Two corners of a desk quadcopter need a propeller that looks right turning anticlockwise from above. It is spun by a finger and makes no thrust. Datum: the hub's underside on the axis.

- It turns on a fixed 1.75 mm shaft, whose head is formed once the propeller is on, 2.4 mm across with its underside at 2.6 mm. Lift should be 0.3 to 0.4 mm.
- It rests on a boss 3.6 mm across. The motor's top, 10.4 mm across, lies 0.2 mm lower.
- The gift box allows 100 mm each way, and the motors stand 63.6 mm apart along its sides, which leaves a swept circle of 36.4 mm.
- A finger may push 2 N on a blade tip.
- It should catch the eye against a black frame, without paint.
- 100 a year, from a workshop with a single-colour 3D printer.

Three blades on a domed hub say racing craft. The circle is 36.4 mm, which fills the limit with nothing to spare. I print it in red PLA, hub down with light support under the blades, so the layers run along them.

The blades are up to 5 mm in chord and pitched 24 to 27° over most of their length, with the raised edge leading. They are 0.9 mm thick outboard and thicken inward to 1.7 mm. At the 1.1 mm section, 9.4 mm from the tip, 2 N gives 19 N·mm and 21 MPa. A 0.8 mm blend joins them to the hub.

The hub is 8.8 mm across and cut flat at 2.3 mm, which leaves 0.3 mm of lift under the head. Its bore is drilled to 2.0 mm, for 0.25 mm of running play, with a lead-in below.

The model, in CadQuery:

```python
"""Propeller CCW. Its raised edges lead when it turns anticlockwise, seen from above."""

import cadquery as cq

RUN_PLAY = 0.25  # across a hub's drilled bore
LEAD_IN = 0.3  # chamfer at the bore's lower mouth
SHAFT_D = 1.75  # standard printer filament
PROP_D = 36.4
BLADES = 3
HUB_D, HUB_T = 8.8, 2.3
HUB_RIM_Z, HUB_DOME_H = 0.7, 1.8  # the dome rises from the hub's widest line, and is cut flat at HUB_T
BLADE_ROOT_R = 2.5
BLADE_SECTIONS = [  # chord, thickness, pitch angle and height of its middle, evenly spaced from root to tip
    (2.6, 1.7, 6, 1.1),
    (4.0, 1.5, 20, 1.3),
    (4.8, 1.1, 27, 1.5),
    (5.0, 0.9, 27, 1.5),
    (4.6, 0.9, 26, 1.5),
    (3.7, 0.9, 24, 1.5),
]
BLADE_TIP_R, BLADE_BLEND_R = 0.4, 0.8
HUB_BORE = SHAFT_D + RUN_PLAY

step = (PROP_D / 2 - BLADE_ROOT_R) / (len(BLADE_SECTIONS) - 1)
sections = [
    cq.Workplane("YZ", origin=(BLADE_ROOT_R + k * step, 0, height)).slot2D(chord, thickness, pitch).val()
    for k, (chord, thickness, pitch, height) in enumerate(BLADE_SECTIONS)
]
blade = cq.Workplane(obj=cq.Solid.makeLoft(sections)).faces(">X").edges().fillet(BLADE_TIP_R)

# Domed hub, with the blades blended into it
propeller = (
    cq.Workplane("XZ", origin=(0, 0, HUB_RIM_Z))
    .ellipseArc(HUB_D / 2, HUB_DOME_H, 90, 270, startAtCurrent=False)
    .close()
    .revolve(360, (0, 0), (0, 1))
)
for k in range(BLADES):
    propeller = propeller.union(blade.rotate((0, 0, 0), (0, 0, 1), k * 360 / BLADES))
propeller = propeller.faces("%REVOLUTION").edges("not %ELLIPSE").fillet(BLADE_BLEND_R)

# Flat faces for the motor's boss and the shaft's head, and the bore with its lead-in
result = (
    propeller
    .cut(cq.Workplane("XY").rect(PROP_D, PROP_D).extrude(-HUB_DOME_H))
    .cut(cq.Workplane("XY", origin=(0, 0, HUB_T)).circle(HUB_D / 2).extrude(HUB_DOME_H))
    .faces("<Z")
    .workplane(origin=(0, 0, 0))
    .cskHole(HUB_BORE, HUB_BORE + 2 * LEAD_IN, 90)
)
```
